Closes the back of a 1U power shelf and carries its sockets; 3,000 a year. Millimetres from the middle of the shelf's front edge at its underside (x, y back, z).
- Room: floor z 1.21, roof z 40.49, walls 431.7 apart, rear limit y 261.6.
- Flush M3 through floor and roof: y 255, x −119, −50, 19, 209. Side bonding M3: y 255.5, z 12.85, 28.85.
- Snap-in inlets, cut-out 31.5x27.5, z 20.85: x −135.8, −10.1, 115.6; each cord needs a tie.
- Standing on z 9.6, ending near y 251: alarm block 12.4x13, x −92; switch 9.2x9, x −78.7; sockets 16x13.5, x −63.5, −45.
- Terminal housing 38.8x33.2, x −182.5, z 23.5; bosses bear at y 248.4, M3 at ±25, z 9.35, 32.35.
- Divider tails 0.91x10, z 20.85: x −158.9, −33.2, 92.5.
- Two M5 earth studs, 12 long, 16 apart.
- Air outlet; no 6 mm rod.

Earth studs and bonding screws need bare conducting metal, so this is unpainted aluminium 5052, 1.21 mm, punched on a turret and folded on a brake.

The housing's bosses put the front face at y 248.4. Four flanges run rearward from there to y 261.6, so the panel lies 12 mm in and the earth studs end within the depth. Top and bottom flanges have tapped collars for the flush screws; the end tabs hold clinched nuts for bonding. Corner gaps keep the bends apart. The top flange stops beside the terminal housing, which needs the height.

Sockets get 0.5 mm play all round, the housing the same at its sides and foot, and divider tails 0.3 mm.

The remaining area holds 162 vents, 5 mm square at 6 mm pitch, in five fields, with shorter columns above the sockets and studs. That opens 4,050 mm².

Beside each inlet a strip 4 mm wide is raised 2.8 mm from the lower flange, and the cord's tie passes under it.

The part in FreeCAD (millimetres):

```python
"""Rear panel."""

import math

import FreeCAD as App
import Part
from FreeCAD import Vector

WIDTH, DEPTH, HEIGHT = 437, 261.6, 41.7
T = 1.21
MID = HEIGHT / 2
NEST = 0.25  # play a side from cover to base, and from base to rear panel
BASE_W = WIDTH - 2 * (T + NEST)
TRAY_W, INSIDE_H = BASE_W - 2 * (T + NEST), HEIGHT - 2 * T
BAY_PITCH, FIRST_WEB = 125.7, -158.4
DIVIDER_W, DIVIDER_T = 9.5, 0.91
TAIL_H = 10
WEB_X = [FIRST_WEB + i * BAY_PITCH for i in range(3)]
BAY_W = BAY_PITCH - DIVIDER_W
BAY_X = [x + BAY_W / 2 for x in WEB_X]
M3 = 3
M3_CLEAR = 3.4
M3_CLINCH = 4.2
STUD_D = 5
COLLAR_H = 1
REAR_Y, REAR_X = 255, (-119, -50, 19, 209)
LINK = (16, 18, 13.5)
LINK_X = (-63.5, -45)
SWITCH, SWITCH_X = (9.2, 15, 9), -78.7
ALARM = (12.4, 12, 13)
ALARM_X = -92
BOARD_T = 1.6
STANDOFF_H = 8
BOARD_TOP = STANDOFF_H + BOARD_T
PANEL_Y, CORNER_GAP, PORT_PLAY, TAIL_PLAY = 249.6, 1, 0.5, 0.3
TAIL_SLOTS = [(x - DIVIDER_T / 2, MID, DIVIDER_T + 2 * TAIL_PLAY, TAIL_H + 2 * TAIL_PLAY) for x in WEB_X]  # x, z, width, height
INLET_W = 31.2
INLET_H = 27.2
INLET_PLAY = 0.15
INLET_X = [x - 35.5 for x in BAY_X]
TIE_L, TIE_W, TIE_H, TIE_OFF, TIE_Y = 36, 4, 2.8, 52, 257.6
VENT = 5
VENT_PITCH = 6
VENT_TOP = 33.1
VENT_X = [x + 20.2 for x in INLET_X]
VENT_FIELDS = [(VENT_X[bay] + first * VENT_PITCH, columns, rows)  # x of the first column; short columns stand over ports and studs
               for bay, first, columns, rows in ((0, 0, 3, 5), (0, 3, 11, 2), (1, 0, 14, 5), (2, 0, 8, 5), (2, 8, 5, 3))]
EARTH_X, EARTH_Z, EARTH_PITCH = 196, 11, 16
EARTH_STUDS = [(EARTH_X + side * EARTH_PITCH / 2, EARTH_Z) for side in (-1, 1)]
BOND_Y = 255.5
BOND_OFF = 8
BAR_WIDTHS = (16, 11, 6)
BAR_W = BAR_WIDTHS[0]
TERMINAL_X = -182.5
HOUSING_WALL = 1.8
BARRIER = 2.4
POCKET_W = BAR_W + 0.4
HOUSING_H = 33.2
HOUSING_Z = 23.5
POLE_PITCH = POCKET_W + BARRIER
HOUSING_W = POLE_PITCH + POCKET_W + 2 * HOUSING_WALL
BOSS_X = 25
BOSS_Z = 11.5
TOP_FLANGE_X = TERMINAL_X + HOUSING_W / 2 + PORT_PLAY  # the panel's top flange begins beside the housing
HOUSING_SCREWS = [(TERMINAL_X + u * BOSS_X, MID + v * BOSS_Z) for v in (-1, 1) for u in (-1, 1)]  # the upper two take spacers, which carry a small cover over the terminals
PORTS = [(x, BOARD_TOP + h / 2, w + 2 * PORT_PLAY, h + 2 * PORT_PLAY)
         for places, (w, _, h) in ((LINK_X, LINK), ([SWITCH_X], SWITCH), ([ALARM_X], ALARM)) for x in places]
PORTS += [(x, MID, INLET_W + 2 * INLET_PLAY, INLET_H + 2 * INLET_PLAY) for x in INLET_X]
PORTS += [(TERMINAL_X, HOUSING_Z, HOUSING_W + 2 * PORT_PLAY, HOUSING_H + 2 * PORT_PLAY)]


def channel(width, legs, t, length):
    """U section by its outside sizes: the back on y = 0, the legs toward +y."""
    w = width / 2
    outer = 2 * t * (1 - math.sqrt(0.5))  # middles of the bends, from the outside faces
    inner = t * (2 - math.sqrt(0.5))
    path = [
        ((-w, legs), (-w, 2 * t)),
        ((-w, 2 * t), (-w + outer, outer), (-w + 2 * t, 0)),
        ((-w + 2 * t, 0), (w - 2 * t, 0)),
        ((w - 2 * t, 0), (w - outer, outer), (w, 2 * t)),
        ((w, 2 * t), (w, legs)),
        ((w, legs), (w - t, legs)),
        ((w - t, legs), (w - t, 2 * t)),
        ((w - t, 2 * t), (w - inner, inner), (w - 2 * t, t)),
        ((w - 2 * t, t), (-w + 2 * t, t)),
        ((-w + 2 * t, t), (-w + inner, inner), (-w + t, 2 * t)),
        ((-w + t, 2 * t), (-w + t, legs)),
        ((-w + t, legs), (-w, legs)),
    ]
    edges = []
    for points in path:
        points = [Vector(x, y, -length / 2) for x, y in points]
        curve = Part.Arc(*points) if len(points) == 3 else Part.LineSegment(*points)
        edges.append(curve.toShape())
    return Part.Face(Part.Wire(edges)).extrude(Vector(0, 0, length))


def collars(body, places, t):
    """Drawn collars, tapped M3, standing on both flanges at the places. With about four turns of thread they take 0.5 Nm."""
    rings = [Part.makeCylinder((M3 + t) / 2, COLLAR_H, Vector(x, y, z))
             for z in (2 * t, HEIGHT - 2 * t - COLLAR_H) for x, y in places]
    holes = [Part.makeCylinder(M3 / 2, HEIGHT, Vector(x, y, 0)) for x, y in places]
    return body.fuse(rings).cut(holes)


def straps(body, places, length, width, top):
    """Strips cut from the sheet along x, and raised until their upper faces follow the points."""
    outline = [(x, z - T) for x, z in top] + top[::-1]
    for px, py, pz in places:
        slot = Part.makeBox(length, width, T, Vector(px - length / 2, py - width / 2, pz - T))
        points = [Vector(px + x, py - width / 2, pz + z) for x, z in outline]
        strap = Part.Face(Part.makePolygon(points + points[:1])).extrude(Vector(0, width, 0))
        body = body.cut(slot).fuse(strap)
    return body


def vents(first, columns, rows):
    return [(first + i * VENT_PITCH, VENT_TOP - j * VENT_PITCH) for i in range(columns) for j in range(rows)]


front, legs = PANEL_Y - T, DEPTH - PANEL_Y + T

# top and bottom flanges
p = channel(INSIDE_H, legs, T, TRAY_W - 2 * (2 * T + CORNER_GAP))
p = p.rotated(Vector(0, 0, 0), Vector(0, 1, 0), 90).translated(Vector(0, front, MID))

# room for the terminal housing
p = p.cut(Part.makeBox(WIDTH, legs, 2 * T + CORNER_GAP,
                       Vector(TOP_FLANGE_X - WIDTH, front, HEIGHT - 3 * T - CORNER_GAP)))

# end tabs
tabs = channel(TRAY_W, legs, T, INSIDE_H - 2 * (2 * T + CORNER_GAP))
p = p.fuse(tabs.translated(Vector(0, front, MID))).removeSplitter()

# ports, vents and screw holes in the back
vent_places = [place for field in VENT_FIELDS for place in vents(*field)]
openings = PORTS + TAIL_SLOTS + [(x, z, VENT, VENT) for x, z in vent_places]
p = p.cut([Part.makeBox(w, T, h, Vector(x - w / 2, front, z - h / 2)) for x, z, w, h in openings])

for places, d in ((EARTH_STUDS, STUD_D), (HOUSING_SCREWS, M3_CLEAR)):
    p = p.cut([Part.makeCylinder(d / 2, T, Vector(x, front, z), Vector(0, 1, 0)) for x, z in places])

# bond nuts in the end tabs
p = p.cut([Part.makeCylinder(M3_CLINCH / 2, WIDTH, Vector(-WIDTH / 2, BOND_Y, MID + z), Vector(1, 0, 0))
           for z in (-BOND_OFF, BOND_OFF)])

p = collars(p, [(x, REAR_Y) for x in REAR_X], T)
end = TIE_L / 2
p = straps(p, [(x + TIE_OFF, TIE_Y, 2 * T) for x in INLET_X], TIE_L, TIE_W,
           [(-end, 0), (TIE_H - end, TIE_H), (end - TIE_H, TIE_H), (end, 0)])

result = p.removeSplitter()
Part.show(result)
```
